A globe of 105 mm radius turns under a fixed arm. The piece between them is its upper bearing and also hides the hole in the map. Measure along the axis from the globe's centre.

- Arm: a 10 mm boss with its face at 112 mm, and a slot 6.3 mm wide, open to the back, up to 114.8 mm. A 2.9 mm tapping screw comes down through it and ends at 103 mm.
- Globe: a 7 mm bearing hole from 100.5 to 104.6 mm, and an 11 mm hole in the printed skin round it.
- The piece must not turn with the globe, or the screw would work loose.
- Side load is 20 N. If someone lifts the product by its globe, the piece holds about 5 N.
- The globe may rise by 0.3 to 1 mm, no more.
- 50,000 a year; it is in plain view.

Bearing, stop, lock and ornament fit into one ABS moulding. A 6.7 mm spigot runs in the globe's 7 mm hole. Its root is about 6 mm above the middle of the bearing, so 20 N gives 120 N mm over 29 mm³, or 4 MPa.

A ring, 13.6 mm inside and 16 mm outside, hangs under the disc. It clears the 11 mm hole in the skin and stops the globe after 0.7 mm of lift.

On top, a 9 mm hub meets the boss, and a 6 mm square key rises 2.5 mm into its slot. The key takes any twist, so none reaches the screw. The screw cuts its thread in a 2.3 mm pilot below a 2.9 mm lead-in.

The 29 mm disc is domed and hides the hole and the ring. Its rim clears the globe by about 2.5 mm. The underside is hollowed to keep the disc near 2 mm thick, which avoids sink marks on the visible face.

The part in OpenSCAD (millimetres):

```openscad
// North cap. Keyed and screwed to the top boss: its spigot is the north journal, and its ring keeps the sphere from lifting

$fn = 96;

globe_r = 105;
wall = 2;
north_hole_d = 7;
north_sleeve_z = 100.5;
play = 0.3;      // of the two pivots
end_play = 0.7;
north_boss_z = 112;
cap_d = 29;
cap_rim_z = 106.5;
cap_top_z = 110.5;
cap_hub_d = 9;
cap_ring_d = 16;
key_w = 6;
key_z = 114.5;
pilot_d = 2.3;
lead_in_d = 2.9;
fillet_r = 0.6;
taper = 1;       // degrees, of the key and its lead-in
eps = 0.01;

// The height of a sphere of radius r, at x from its axis.
function height(r, x) = sqrt(r * r - x * x);

// Points of an arc about c, from angle a to angle b, in n steps.
function arc(c, r, a, b, n) =
    [for (i = [0:n]) let (t = a + (b - a) * i / n) c + r * [cos(t), sin(t)]];

rim = cap_d / 2;
hub = cap_hub_d / 2;
ring = cap_ring_d / 2;
journal = (north_hole_d - play) / 2;
ring_z = height(globe_r, ring - 1.2) + end_play;

// The dome's arc runs from the hub to the rim, where a fillet takes over.
dome_r = globe_r / 2;
dome_start = [hub, cap_top_z];
dome_end = [rim, cap_rim_z + wall];
chord = dome_end - dome_start;
dome_c = (dome_start + dome_end) / 2
    + [chord.y, -chord.x] / norm(chord) * height(dome_r, norm(chord) / 2);
rim_x = rim - fillet_r;
rim_c = [rim_x, dome_c.y + height(dome_r - fillet_r, rim_x - dome_c.x)];
hub_angle = atan2(dome_start.y - dome_c.y, dome_start.x - dome_c.x);
rim_angle = atan2(rim_c.y - dome_c.y, rim_c.x - dome_c.x);

module outline() {
    polygon(concat(
        arc(dome_c, dome_r, hub_angle, rim_angle, 24),
        arc(rim_c, fillet_r, rim_angle, 0, 20),
        [
            [rim, cap_rim_z],
            [ring + 0.1, cap_top_z - wall - 0.5],
            [ring, ring_z],
            [ring - 1.2, ring_z],
            [ring - 1.3, cap_top_z - wall],
            [journal + 0.05, cap_top_z - wall],
            [journal - 0.05, north_sleeve_z - 0.5],
            [pilot_d / 2, north_sleeve_z - 0.5],
            [pilot_d / 2, north_boss_z],
            [hub - 0.05, north_boss_z]
        ]
    ));
}

module cap() {
    rotate_extrude()
        // fillets the inner corners
        offset(r = -fillet_r) offset(delta = fillet_r)
            outline();
}

module key() {
    h = key_z - north_boss_z;
    corner = key_w / 2 - fillet_r;
    translate([0, 0, north_boss_z - eps])
        hull()
            for (x = [-corner, corner], y = [-corner, corner])
                translate([x, y, 0])
                    cylinder(h = h + eps, r1 = fillet_r, r2 = fillet_r - h * tan(taper));
}

module lead_in() {
    h = key_z - north_boss_z;
    translate([0, 0, north_boss_z - 2 * eps])
        cylinder(h = h + 4 * eps, r1 = lead_in_d / 2, r2 = lead_in_d / 2 + h * tan(taper));
}

union() {
    cap();
    difference() {
        key();
        lead_in();
    }
}
```
